Two of these carry the bridge of each guitar and set how high the strings run; that makes 10,000 a year.

Height datum is the bridge frame's underside, which stands 5.5 mm above the body's top in its middle setting. The player must be able to raise and lower it by 2.5 mm from there with the strings at pitch, by fingers or by a screwdriver from above. The setting has to stay by itself.

At each end the frame has a 14 mm round boss, 5.5 mm high, with a 6.2 mm hole right through it. The boss simply rests on the post. In the body sits a brass bushing, threaded M8 x 1.25 for 22 mm from the top surface down.

Strings press each post down with about 70 N, and there is hardly any side load. Hands rest here, so expect sweat.

The load is 70 N straight down, so strength is no issue, and brass is quick to turn and slot. Nickel plating keeps off sweat.

A 15 mm wheel, 2.2 mm thick, carries the boss and stands half a millimetre proud of it all round, for the fingers. Its underside is 3.3 mm above the body in the middle setting, so 0.8 mm is left when the bridge is 2.5 mm down.

Above the wheel a 6 mm pin fills the boss's hole with 0.2 mm of play. It ends flush with the boss, with a 1.5 mm slot for a screwdriver.

Below, the M8 shank is 18 mm long. Fully raised, it still reaches 12.2 mm into the bushing; fully lowered, 17.2 mm, clear of the bottom. A relief under the wheel lets the thread run out. One turn moves the bridge 1.25 mm, and friction in the thread holds it.

CAD program (FreeCAD, mm):

```python
"""Bridge post."""

import FreeCAD as App
import Part
from FreeCAD import Vector

BOSS_H = 5.5
STUD_D = 8
THREAD_RELIEF = 2.5
THUMB_D, THUMB_T, SLOT = 15, 2.2, 1.5


def m8_shank(top, length):
    """Profile of an M8 shank below z = top, with its chamfer and relief."""
    r = STUD_D / 2
    return [
        (0, top - length),
        (r - 0.9, top - length),
        (r, top - length + 0.9),
        (r, top - THREAD_RELIEF),
        (r - 0.9, top - THREAD_RELIEF),
        (r - 0.9, top),
    ]


BRIDGE_POST_PROFILE = [
    *m8_shank(-THUMB_T, 18),
    (THUMB_D / 2, -THUMB_T),
    (THUMB_D / 2, 0),
    (3, 0),
    (3, BOSS_H - 0.4),
    (2.6, BOSS_H),
    (0, BOSS_H),
]
STUD_HEAD = 14


def turned(profile):
    points = [Vector(x, 0, z) for x, z in profile]
    face = Part.Face(Part.makePolygon(points + points[:1]))
    return face.revolve(Vector(0, 0, 0), Vector(0, 0, 1), 360)


profile = BRIDGE_POST_PROFILE
width = SLOT
depth = SLOT

slot = Part.makeBox(
    2 * STUD_HEAD, width, depth,
    Vector(-STUD_HEAD, -width / 2, profile[-1][1] - depth),
)

result = turned(profile).cut(slot)
Part.show(result)
```
